This cover closes the belly of a survey drone's pod, carries the electronics above it and the sonar keel below, and comes off with both. From its centre (x to port, y aft), the frame inside the belly is open for 138 x 228 mm, with room round that for a cover of up to 190 x 270 mm. Above stand tray posts at (±56, ±102) and a heat bar 18 mm wide from y -108 to 12, all with M4 threads; the bar has its three at (0, -98), (0, -60) and (0, -10), and an 11 mm hole right through it at (0, -28) that clears a screw's head. Below, the keel has M5 threads at (±20, -92) and (±20, 32), and a cooling bar, 12 x 80 mm and centred at y -10, has them at (0, -28) and (0, 20). Four M10 x 1 cable entries sit at (18, -28), (18, -8), (18, 12) and (-18, -8), and two M8 x 1 studs at (±34, 40). Keel and added sensor weigh 6.6 kg; 17 W must pass from bar to bar; spray and waves reach the underside. Yearly need: 60.

Heat decides the material. Through 4 mm of aluminium, over the 12 x 62 mm where the bars overlap, less an 11 mm hole and a 9 mm screw head, 17 W cost 17 x 0.004 / (167 x 0.00059) = 0.7 K; a plastic cover would block the path. The plate is laser-cut from 6061-T6, drilled and tapped, then anodised against salt water.

It measures 184 x 260 x 4 mm with 16 mm corners. Four millimetres also give the M10 x 1 and M8 x 1 threads four turns each, so the entries need no nuts.

Eight countersunk M4 screws at x ±84 hold it to the frame, outside the gasket's line, so they need no seal of their own. The gasket should be soft sponge, since the short ends have screws only at their corners. The screws for the tray's posts and the heat bar come up from the wet side inside that line, so they need O-rings under their heads. The six M5 screws go down through clearance holes inside the line, so they need bonded sealing washers under their heads, and so do the two studs; the cable entries need O-rings. All 15 heads lie flush below, where the keel fits against the plate.

The model, in CadQuery:

```python
"""Service hatch. Carries the tray above and the keel beneath"""

import cadquery as cq

SUNK = 2.24  # ISO 10642 head over thread
CLEAR = {3: 3.4, 4: 4.5, 5: 5.5}
KEEL_ENTRY = (10, 13, 6.2)
HATCH = (184, 260, 4)
HATCH_SCREWS = [(x, y) for x in (-84, 84) for y in (-108, -36, 36, 108)]
KEEL_SCREWS = [(x, y) for x in (-20, 20) for y in (-92, 32)]
FLARE_STANDOFF = (8, 11, 16)
FLARE_SCREWS = [(side * 34, 40) for side in (1, -1)]
KEEL_LEADS = [(18, -28), (18, -8), (18, 12), (-18, -8)]  # the last is blanked, for an added sensor
TRAY_SCREWS = [(x, y) for x in (-56, 56) for y in (-102, 102)]
BRIDGE_FEET = [(0, -98), (0, -60), (0, -10)]
SPINE_SCREWS = [(0, -28), (0, 20)]

hatch = (
    cq.Workplane("XY")
    .box(*HATCH, centered=(True, True, False))
    .edges("|Z")
    .fillet(16)
    .faces(">Z")
    .workplane(origin=(0, 0, 0))
    .pushPoints(KEEL_SCREWS + SPINE_SCREWS)
    .hole(CLEAR[5])
    .faces(">Z")
    .workplane(origin=(0, 0, 0))
    .pushPoints(KEEL_LEADS)
    .hole(KEEL_ENTRY[0])
    .faces(">Z")
    .workplane(origin=(0, 0, 0))
    .pushPoints(FLARE_SCREWS)
    .hole(FLARE_STANDOFF[0])
    # seen from beneath, y runs the other way
    .faces("<Z")
    .workplane(origin=(0, 0, 0))
    .pushPoints([(x, -y) for x, y in HATCH_SCREWS + TRAY_SCREWS + BRIDGE_FEET])
    .cskHole(CLEAR[4], SUNK * 4, 90)
)

result = hatch
```
